- Gripping face of a robot's claw, one on each of two rocking jaw tips.
- The tip's flat face is 104 mm long and tapers from 34 mm wide at the root to 30 at the point. Its rocking axis runs across, 26 mm from the root end.
- With the jaws closed there are 6 mm between the tip's face and the middle plane, where the other pad begins.
- Each pad is pressed with up to 379 N. The pair must hold 29 kg by friction, wet or muddy.
- It has to grip flat boxes and also pipes, without the tip rocking away.
- 100 a year.

Holding 285 N with two pads at 379 N needs a friction of 285 / 758 = 0.38. I count on 0.4 for wet natural rubber, which is close, so the face must shed its water. It has V grooves both ways: eleven across and three along, about 1.5 mm deep.

Mud is not covered by this. A film of it can bring the friction down to about 0.2, and the pair then holds 2 x 379 x 0.2 = 152 N, about 15 kg instead of 29. No groove makes up for that: the claw would have to press each pad with 285 / (2 x 0.2) = 713 N. With the rocking axis 132 mm from the jaw's pivot, that takes 94 N m at each jaw instead of 50, and a grip motor of 19 N m instead of 10. The motor sits in the claw's spindle, which has room for a gearmotor of 32 mm, and one of 19 N m is normally thicker. So spindle, worm gear and jaws would have to grow with it.

No cure lies within the 379 N of the brief, and the need for 29 kg in mud is not met. The lead engineer has to choose between a larger and heavier claw that presses each pad with 713 N, and a limit of 15 kg for muddy loads. Unless the claw presses that hard, a muddy load over 15 kg must not be lifted by friction alone.

Pipes get a wide V notch, 27 mm across and nearly 4 deep. It lies right over the rocking axis, so a pipe's push has no lever to tip the jaw. Under it 2 mm of rubber remain.

The pad is 102 by 29 mm, just inside the tip's straight edges, so that little catches and peels it. It is 5.9 mm thick, which leaves 0.2 mm between the closed pads.

It is pressed face down in one open cavity under a flat lid. The cavity forms all the grooves, and the lid gives a flat back for gluing.

CAD program (CadQuery, mm):

```python
"""Jaw pad.

The origin is on the jaw's pivot, X runs toward the tip's point and the gripping face looks along -Y.
The tip's root end is at x = 106, its flat face at y = -24 and the middle plane between the jaws at y = -30.
"""

import cadquery as cq

GRIP_M = 2
GRIP_D = 20
GRIP_TEETH = 20
JAW_Y = (GRIP_D + GRIP_M * GRIP_TEETH) / 2
TIP_X = (106, 210)
PAD_T = 6
TIP_PIVOT = (132, -8)

root, point, notch, half = TIP_X[0] + 1, TIP_X[1] - 1, TIP_PIVOT[0], 14.5
vee = lambda middle, width, depth: [(middle - width / 2, -JAW_Y), (middle + width / 2, -JAW_Y), (middle, depth - JAW_Y)]

pad = (
    cq.Workplane("XY", origin=(root, 0.1 - JAW_Y, 0))
    .box(point - root, PAD_T - 0.1, 2 * half, centered=(False, False, True))
)
pad = pad.cut(cq.Workplane("XY").polyline(vee(notch, 28, 4)).close().extrude(half, both=True))
for x in (notch - 20, *range(notch + 20, point - 1, 6)):
    pad = pad.cut(cq.Workplane("XY").polyline(vee(x, 2.4, 1.6)).close().extrude(half, both=True))
for z in (-7, 0, 7):
    groove = [(y, across) for across, y in vee(z, 2.4, 1.4)]
    pad = pad.cut(cq.Workplane("YZ", origin=(root, 0, 0)).polyline(groove).close().extrude(point - root))

result = pad
```
